This conductor gathers 300 A from bond wires on a ceramic plate and hands it to a soldered terminal foot at x 9 to 21, y −3.75 to 2.5 from the plate's centre. Wires land at |y| 6.6 to 7.8: transistor groups at x −17.5 to −10.5 and 7.5 to 14.5, and diodes at x −6 to 3. Transistors beside the foot must not have a far shorter path to it than the others, or their gate voltages differ. A 1 mm wire, soldered along x 20.5 at |y| 19.75 to 24.25 on either side, takes the gate's return and must stay clear of load current. Collector copper lies beyond |y| 9.5 as far as x 18.5, left of x −19, and within |y| 4.5 left of x −8.5. Gate copper lies right of x 22.5 and beyond |y| 25.5. Up to 1200 V, under gel; 80,000 a year.

Left alone, a plain strip would favour the transistors beside the foot. Two slits, 1 mm wide, therefore run in from the right edge to x 4.5 and part the foot's pad from the rails where the wires land. On the left, a fork round the collector copper ends at x −7.5. Both pairs of rails thus join the middle 6 mm from x −1.5, halfway between the transistor groups. The path from the nearer transistors grows from about 4 to 12 mm, against 23 mm from the others.

The rails are 3 mm wide, enough for the 1.2 mm welds. The pad's neck is 9 × 0.3 = 2.7 mm² and carries 300 A over 4.5 mm; it relies on cooling through the ceramic.

Two 2 mm wide arms at the right, one from each rail, reach the return-wire positions. No load current flows along them, so they give the driver a clean reference.

The foil is oxygen-free copper, stamped in one piece, with 1 mm gaps and 0.4 mm corner radii.

The part in OpenSCAD (millimetres):

```openscad
// Emitter track.

$fn = 96;

POWER_X = 15;
SUB_W = 51;
FOIL_T = 0.3;
GAP = 1;  // between tracks, and from copper to the ceramic's edge
TRACK_R = 0.4;
LAND_W = 5.5;
STEM_W = 17;
ARM_W = 15;
THIN_W = 2;
PAD_L = 13;  // under a terminal's foot
PAD_W = 9;
ROW_X = -1.5;  // middle of a row of chips
FOIL_W = SUB_W - 2 * GAP;
FIELD_L = STEM_W + 2 * (GAP + ARM_W);
SENSE_X = FOIL_W / 2 - GAP - 1.5 * THIN_W;
ROOT_X = LAND_W - FOIL_W / 2;
TEE_X = SENSE_X - THIN_W / 2;
FORK_X = PAD_L / 2 + GAP - POWER_X;
RAIL_Y = PAD_W / 2 + GAP;
SLIT_X = 2 * ROW_X - FORK_X;
EMITTER_TRACK = [
    [FORK_X, RAIL_Y],
    [ROOT_X + GAP, RAIL_Y],
    [ROOT_X + GAP, STEM_W / 2],
    [TEE_X, STEM_W / 2],
    [TEE_X, FIELD_L / 2],
    [TEE_X + THIN_W, FIELD_L / 2],
    [TEE_X + THIN_W, RAIL_Y],
    [SLIT_X, RAIL_Y],
    [SLIT_X, PAD_W / 2],
    [TEE_X + THIN_W, PAD_W / 2]
];

// A whole outline from its +y half.
function mirrored(half) = concat(
    [for (p = half) [p[0], -p[1]]],
    [for (i = [len(half) - 1 : -1 : 0]) half[i]]
);

// Rounds every corner of a outline, inner ones first.
module rounded(r) {
    offset(r = r) offset(delta = -r)
        offset(r = -r) offset(delta = r)
            children();
}

// stamped before bonding instead of etched after it
module copper() {
    linear_extrude(height = FOIL_T)
        rounded(TRACK_R)
            polygon(mirrored(EMITTER_TRACK));
}

copper();
```
